The propeller screw on our toy quadcopter needs a cover that stays on at 5,700 rpm, yet comes off by hand when the owner changes a propeller.

Measured from the top rim of the propeller's hub, which is 12.2 mm across:
- A round well in the hub goes 3.3 mm down. It is 10.24 mm wide at the rim and 10.16 mm at the bottom.
- A boss in the middle is about 5.9 mm across up to 3.3 mm above the rim, then narrows to 3.4 mm at 4.1 mm.
- A small screw crosses the boss 1.4 mm above the rim. Its head reaches 3.6 mm from the axis, its tip 3.4 mm on the other side.

Nothing limits the height above. The cap must not unbalance the rotor, and it sees sun, grass and the odd upside-down landing. 400,000 a year.

A round part needs no particular position and adds no imbalance, so the cap is a plain dome on a ring-shaped skirt. I mould it in ABS, which is stiff enough to hold a push fit and keeps a clean surface.

The skirt goes 3 mm into the 3.3 mm well, so the dome seats on the rim before the skirt touches bottom. The skirt is 10.26 mm across, a light push fit, and three small ribs on it stand 0.13 mm into the well's wall. They crush a little as the cap goes in and take up the scatter of both mouldings, where a full ring as tight would be hard to push home. The skirt's end is bevelled to find the well.

Inside, the cap is 8.4 mm wide, which clears the screw's head by 0.4 mm or more. The ceiling is 4.6 mm above the rim in the middle and clears the boss by 0.3 mm or more. The dome is 1.1 mm thick in the middle and 5.7 mm high. At 13.4 mm across, it overhangs the hub by 0.6 mm all round.

The part in FreeCAD (millimetres):

```python
"""Propeller cap."""

import FreeCAD as App
import Part
from FreeCAD import Vector

RIB_D, CRUSH = 0.6, 0.13  # crush ribs in the press fits, and how far they stand into their mate
HUB_WELL_D = 10.2
CAP_D, CAP_H, CAP_SKIRT, CAP_BORE = 13.4, 5.7, 3, 8.4


def crush_ribs(mate_d, side, count, length, crush=CRUSH):
    """Ribs up from the origin, in a bore (1) or on a spigot (-1), with a lead-in at their top."""
    x = mate_d / 2 + side * (RIB_D / 2 - crush)
    body = Part.makeCone(RIB_D / 2, (RIB_D - 0.05) / 2, length - 0.6, Vector(x, 0, 0))
    lead_in = Part.makeCone((RIB_D - 0.05) / 2, (RIB_D - 0.4) / 2, 0.6, Vector(x, 0, length - 0.6))
    rib = body.fuse(lead_in)
    return [rib.rotated(Vector(0, 0, 0), Vector(0, 0, 1), i * 360 / count) for i in range(count)]


out, skirt, bore = CAP_D / 2, HUB_WELL_D / 2 + 0.03, CAP_BORE / 2

dome = Part.BSplineCurve()
dome.interpolate(
    Points=[Vector(out, 0, 0), Vector(5.3, 0, 4.1), Vector(0, 0, CAP_H)],
    InitialTangent=Vector(-0.03, 0, 1),
    FinalTangent=Vector(-1, 0, 0),
)
axis_line = Part.LineSegment(Vector(0, 0, CAP_H), Vector(0, 0, CAP_H - 1.1))
ceiling = Part.Arc(
    Vector(0, 0, CAP_H - 1.1),
    Vector(2.2, 0, CAP_H - 1.35),
    Vector(bore - 0.1, 0, CAP_H - 2.3),
)
walls = Part.makePolygon([
    Vector(bore - 0.1, 0, CAP_H - 2.3),
    Vector(bore, 0, -CAP_SKIRT),
    Vector(skirt - 0.25, 0, -CAP_SKIRT),
    Vector(skirt, 0, 0.5 - CAP_SKIRT),
    Vector(skirt, 0, 0),
    Vector(out, 0, 0),
])
profile = Part.Wire([dome.toShape(), axis_line.toShape(), ceiling.toShape()] + walls.Edges)
cap = Part.Face(profile).revolve(Vector(0, 0, 0), Vector(0, 0, 1), 360)

ribs = [
    rib.rotated(Vector(0, 0, 0), Vector(1, 0, 0), 180)
    for rib in crush_ribs(HUB_WELL_D + 0.04, -1, 3, CAP_SKIRT - 0.6)
]
cap = cap.multiFuse(ribs).removeSplitter()

result = cap
Part.show(result)
```
